Pupils must be able to change the two AA cells of a small robot car by hand, and the cells must stay in when it is turned over. The holder takes IEC R6 cells, up to 14.5 x 50.5 mm, side by side and in series, lying across the car. It sticks to the circuit board with a 40 x 24 mm foam pad. There is 35 mm of room along the car and 68 mm between the wheels. The contacts are bought: three eyelets with 2.5 mm shanks and 4 mm flanges, a single coil spring, and a spring with a wire link whose first turn is 5.5 mm inside. Both are 8.1 mm wide, 8 mm long when free, and of 0.5 mm wire. Two leads leave at the same end, in ring tags with a 1.6 mm barrel 6.2 mm from the ring's centre. Plan on 50,000 a year.

Cells that snap in need walls that give, and foam tape needs a surface it sticks to; ABS offers both. The tray is 57.2 x 31.4 mm. Its end walls stand 54.1 mm apart inside. With 0.8 mm for the plus contact, the longest cell leaves 2.8 mm for an 8 mm spring, so contact is firm.

Four curved ears, 1 mm thick, reach 54 degrees above the cells' middles. Their inner radius is 7.3 mm, which still admits a 14.5 mm cell.

Above each plus contact a ramp stands 0.45 mm out from the wall and leads the cell's nub in. The eyelet stands further out than the ramp, so the nub rests on metal. The link spring's first turn snaps over a barbed 5.5 mm stud.

Ears, ramps and stud all overhang the floor. Openings beneath them let the mould form their undersides, and only the holes in the end walls need slides. Those for the leads are 3 mm.

The part in build123d (millimetres):

```python
"""Battery holder."""

import math
from build123d import *

LOW = (Align.CENTER, Align.CENTER, Align.MIN)
RIGHT, LEFT = -1, 1
SIDES = (RIGHT, LEFT)
DRAFT = 1
SLOPE = math.tan(math.radians(DRAFT))
FIT_DRAFT = 0.6  # on the backs of the floor windows
FIT_SLOPE = math.tan(math.radians(FIT_DRAFT))
SHUT_SLOPE = math.tan(math.radians(3))  # where the two halves of a mould meet along the pull
HOLDER_W = 31.4
HOLDER_L = 57.2
HOLDER_FLOOR = 1
END_WALL, END_H, END_R, END_EDGE = 1.5, 11.4, 3.5, 0.5
SIDE_WALL, SIDE_H = 1.25, 7
EAR_FROM, EAR_TO, EAR_T, EAR_WRAP = 8, 19, 1, 54
CELL_D = 14.3
CELL_PITCH = 14.4
CELL_Z = HOLDER_FLOOR + CELL_D / 2
EYELET_Z = 7.3
EYELET_D = 2.5
EYELET_STAR = 4.8
EYELET_SEAT = 0.3
OUTLET_X, OUTLET_Z, OUTLET_D = 3.2, 2.6, 3
SPRING_WIRE = 0.5
RAMP_W, RAMP_H, RAMP_Z = 4, 0.45, 9.4  # leads a cell's nub onto the plus eyelet, which stands well proud of it and alone bears the nub
STUD_D, STUD_NECK, STUD_BARB, STUD_L = 5.5, 0.5, 0.3, 1.3  # the link spring's first turn snaps over it
WINDOW_DEEP = 2.4  # in the floor, under the ramps and the stud
TAG_T = 0.2


def polar(r, angle):
    return r * math.cos(angle), r * math.sin(angle)


def ear_reliefs():
    """The room under the four ears, open through the floor."""
    centre, r, wrap = Vector(CELL_PITCH / 2, CELL_Z), CELL_D / 2 + 0.15, math.radians(EAR_WRAP)
    tip = centre + polar(r, wrap)
    with BuildPart() as relief:
        with BuildSketch(Plane.XZ):
            with BuildLine():
                Polyline(tip, (tip.X - tip.Y * SHUT_SLOPE, 0), (centre.X + r + 0.12, 0), centre + (r, 0))
                ThreePointArc(centre + (r, 0), centre + polar(r, wrap / 2), tip)
            make_face()
        extrude(amount=HOLDER_L / 2, both=True)
        with BuildSketch(Plane.YZ):
            with Locations(*[(side * (EAR_FROM + EAR_TO) / 2, 0) for side in SIDES]):
                Trapezoid(EAR_TO - EAR_FROM + 2.6, CELL_D, 87, align=(Align.CENTER, Align.MIN))
        extrude(amount=HOLDER_W, mode=Mode.INTERSECT)
        mirror(about=Plane.YZ)
    return relief.part


def contact_places():
    return [(x * CELL_PITCH / 2, EYELET_Z) for x in (-1, 1)]


def wall_face(z):
    """How far an end wall's inner face lies from the middle at the height z."""
    return HOLDER_L / 2 - END_WALL - (END_H - z) * SLOPE / 2


def floor_window(x, side, width, top, stand=0):
    """The room under something that stands out from an end wall, open through the floor; its back lies on a pad of the height stand."""
    with BuildPart() as window:
        for z in (0, top):
            back, flare = wall_face(top) - stand + (top - z) * FIT_SLOPE, (top - z) * SHUT_SLOPE
            with BuildSketch(Plane.XY.offset(z)), Locations((x * CELL_PITCH / 2, side * (back - (WINDOW_DEEP + flare) / 2))):
                Rectangle(width + 2 * flare, WINDOW_DEEP + flare)
        loft()
    return window.part


def floor_windows():
    """Under the front and the rear cell's ramp, and under the stud."""
    return [floor_window(1, RIGHT, RAMP_W + 0.4, RAMP_Z, SPRING_WIRE - TAG_T), floor_window(-1, LEFT, RAMP_W + 0.4, RAMP_Z), floor_window(1, LEFT, STUD_D + 2 * STUD_BARB + 0.6, EYELET_Z)]


def holder_body():
    """The tray without the holes in its end walls."""
    half_w, half_l, wrap = HOLDER_W / 2, HOLDER_L / 2, math.radians(EAR_WRAP)
    centre, r = Vector(CELL_PITCH / 2, CELL_Z), CELL_D / 2 + 0.15 + EAR_T
    with BuildPart() as side_wall:
        with BuildSketch(Plane.XZ):
            with BuildLine():
                Polyline(centre + polar(r, wrap), centre + polar(r - EAR_T, wrap), (half_w - SIDE_WALL - 1, CELL_Z + 2.4), (half_w - SIDE_WALL + 0.08, CELL_Z),
                         (half_w - SIDE_WALL, 0), (half_w, 0), centre + (r, 0))
                ThreePointArc(centre + (r, 0), centre + polar(r, wrap / 2), centre + polar(r, wrap))
            make_face()
        extrude(amount=half_l - END_WALL / 2, both=True)
        with BuildSketch(Plane.YZ) as profile:
            Rectangle(HOLDER_L, 2 * SIDE_H)
            with Locations(*[(side * (EAR_FROM + EAR_TO) / 2, SIDE_H) for side in SIDES]):
                Trapezoid(EAR_TO - EAR_FROM + 0.8, CELL_Z + r * math.sin(wrap) - SIDE_H - 0.1, 86, align=(Align.CENTER, Align.MIN))
            fillet(profile.vertices().group_by(Axis.Y)[-1], 2)
            fillet([v for v in profile.vertices() if abs(v.Y - SIDE_H) < 0.01 and abs(v.X) < half_l - 1], 0.9)
        extrude(amount=HOLDER_W, mode=Mode.INTERSECT)
    with BuildPart() as end_wall:
        with BuildSketch(Plane.XZ) as face:
            Polygon((-half_w, 0), (half_w, 0), (half_w - END_H * (half_w - centre.X - r) / CELL_Z, END_H), (-half_w + END_H * (half_w - centre.X - r) / CELL_Z, END_H), align=None)
            fillet(face.vertices().group_by(Axis.Y)[-1], END_R)
        extrude(amount=half_l, both=True)
        with BuildSketch(Plane.YZ):
            Polygon((wall_face(0), 0), (half_l, 0), (half_l - END_H * SLOPE * 0.6, END_H), (wall_face(END_H) + 0.02, END_H), align=None)
        extrude(amount=HOLDER_W, both=True, mode=Mode.INTERSECT)
        fillet([edge for edge in end_wall.faces().sort_by(Axis.Y)[-1].edges() if edge.center().Z > 1], END_EDGE)
    with BuildPart() as ramp:
        with BuildSketch(Plane.YZ.offset(-CELL_PITCH / 2)):
            crest, root = wall_face(EYELET_Z) - RAMP_H, half_l - END_WALL / 2
            Polygon((crest, RAMP_Z), (root, RAMP_Z), (root, END_H), (wall_face(END_H) + 0.02, END_H), (crest, RAMP_Z + 0.2), align=None)
        extrude(amount=RAMP_W / 2, both=True)
    with BuildPart() as stud:
        with BuildSketch(Plane.XZ):
            neck, head = STUD_D / 2, STUD_D / 2 + STUD_BARB
            Polygon((0, -END_WALL / 3), (neck, -END_WALL / 3), (neck, STUD_NECK), (head, STUD_NECK + 0.1), (head, STUD_NECK + 0.3), (neck - 0.1, STUD_L), (0, STUD_L + 0.05), align=None)
        revolve(axis=Axis.Z)
    with BuildPart() as body:
        Box(HOLDER_W - SIDE_WALL, HOLDER_L - END_WALL, HOLDER_FLOOR, align=LOW)
        with PolarLocations(0, 2):
            add([side_wall.part, end_wall.part])
        with Locations((0, 0, HOLDER_FLOOR)):  # rib between the cells
            Box(1, 2 * EAR_TO, 2.5, align=LOW)
        add(floor_window(1, RIGHT, RAMP_W + 0.4, RAMP_Z, -END_WALL / 3))  # pad under the plus lead's tag
        add([ear_reliefs(), *floor_windows()], mode=Mode.SUBTRACT)
        with PolarLocations(0, 2):
            add(ramp.part)
        with Locations(Plane((CELL_PITCH / 2, wall_face(EYELET_Z), EYELET_Z), z_dir=(0, -1, 0))):
            add(stud.part)
    return body.part


def end_wall_holes(side):
    with BuildPart() as holes:
        with BuildSketch(Plane.XZ.offset(-side * HOLDER_L / 2)):
            with Locations(*contact_places()):
                Circle(EYELET_D / 2 + 0.05)
            with Locations((-OUTLET_X, OUTLET_Z), (OUTLET_X, OUTLET_Z)):
                Circle(OUTLET_D / 2)
        extrude(amount=side * (END_WALL + STUD_L + 0.3))
        for place in contact_places():  # the minus eyelet clamps a tag as well as its spring, so its seat is deeper
            with BuildSketch(Plane.XZ.offset(-side * HOLDER_L / 2)), Locations(place):
                Circle(EYELET_STAR / 2 + 0.2)
            extrude(amount=side * (EYELET_SEAT + (TAG_T if side == RIGHT and place[0] < 0 else 0)))
    return holes.part


with BuildPart() as holder:
    add(holder_body())
    add([end_wall_holes(side) for side in SIDES], mode=Mode.SUBTRACT)

result = holder.part
```
